An ultrasonic distance sensor sits in front of a robot's pressure wall and needs a housing there. Only its lead passes the wall, on the sensor's axis, so the housing itself sees no explosion.

Distances run outward from the wall:

- The sensor comes screwed into a round cover, 44 mm across. The cover's shoulder must rest at 52 mm.
- Behind the shoulder the cover has a 37.9 mm spigot, 14 mm long. Its O-ring lies 2 to 5.4 mm from the shoulder, and a locking groove is centred at 10 mm.
- The cover is pushed in without turning and must be held from above.
- Behind it, a loop of 2 mm lead reaches about 18 mm from the axis.

Wet dust and knocks from coal. Four per robot, 200 a year.

Nothing here carries pressure, so a piece of tube is enough: S355, 45 × 4 mm, sawn to 52 mm, skimmed to 44 mm outside and welded to the wall. Its outside is flush with the cover, which leaves no ledge for dust.

- **Bore:** the tube's own 37 mm leaves just enough room for the lead's loop, so it stays as drawn.
- **Seat:** a drawn bore is too rough for an O-ring. Only the outer 15 mm is bored, to 38 mm. That takes the 14 mm spigot with 1 mm to spare and leaves a 3 mm wall. A 0.8 mm chamfer leads the O-ring in.
- **Lock:** one M4 hole on top, 10 mm from the mouth, for a set screw into the cover's groove. It lies inboard of the O-ring, which therefore never crosses it. Threadlocker seals the screw's own thread.

CAD program (build123d, mm):

```python
"""Side boss. Z runs outward from the wall's face, and Y points up."""

from functools import cache
from build123d import *

LOCK_SCREW = 4
STUB_D = 44
STUB_L = 56
BOSS_WALL = 3.5
COVER_T = 4
COVER_WALL = 3
COVER_SPIGOT = 14
COVER_LOCK_AT = 10
COVER_GROOVE = (4.6, 1)
LOW = (Align.CENTER, Align.CENTER, Align.MIN)


def turned(*corners, mode=Mode.ADD):
    """Revolves a half section about Z. A corner is (diameter, z) or (diameter, z, chamfer)."""
    with BuildSketch(Plane.XZ) as section:
        with BuildLine():
            Polyline([(c[0] / 2, c[1]) for c in corners], close=True)
        make_face()
        for d, z, size in (c for c in corners if len(c) == 3):
            chamfer(section.vertices().sort_by_distance((d / 2, z, 0))[0], size)
    revolve(section.sketch, Axis.Z, mode=mode)


def disc(d, z0, z1, mode=Mode.ADD):
    """A cylinder from z0 to z1 at each current place."""
    with Locations((0, 0, min(z0, z1))):
        Cylinder(d / 2, abs(z1 - z0), align=LOW, mode=mode)


def bore(d, z0, z1):
    disc(d, z0, z1, Mode.SUBTRACT)


def radial(angle, radius, z):
    """A place on a cylinder about Z, looking outward."""
    return Rot(0, 0, angle) * Pos(radius, 0, z) * Rot(0, 90, 0)


def cover_lock(d, mouth):
    """Where the tip of a sensor cover's lock screw bears in its groove."""
    return radial(90, d / 2 - COVER_WALL - COVER_GROOVE[1], mouth - COVER_LOCK_AT)


def sensor_boss(d, length):
    """A tube for an ultrasonic sensor, its plug and a loop of lead. It is welded on outside the flameproof wall, which only the lead passes, in a bushing."""
    room, seat, mouth = d - 2 * BOSS_WALL, d - 2 * COVER_WALL, length - COVER_T
    with BuildPart() as boss:
        turned((room, 0), (d, 0), (d, mouth), (seat, mouth, 0.8), (seat, mouth - COVER_SPIGOT - 1), (room, mouth - COVER_SPIGOT - 1))
        with Locations(cover_lock(d, mouth)):
            bore(LOCK_SCREW, -1, 6)
    return boss.part


@cache
def make_side_boss():
    """At both sides, and twice at the front."""
    return sensor_boss(STUB_D, STUB_L)


result = make_side_boss()
```
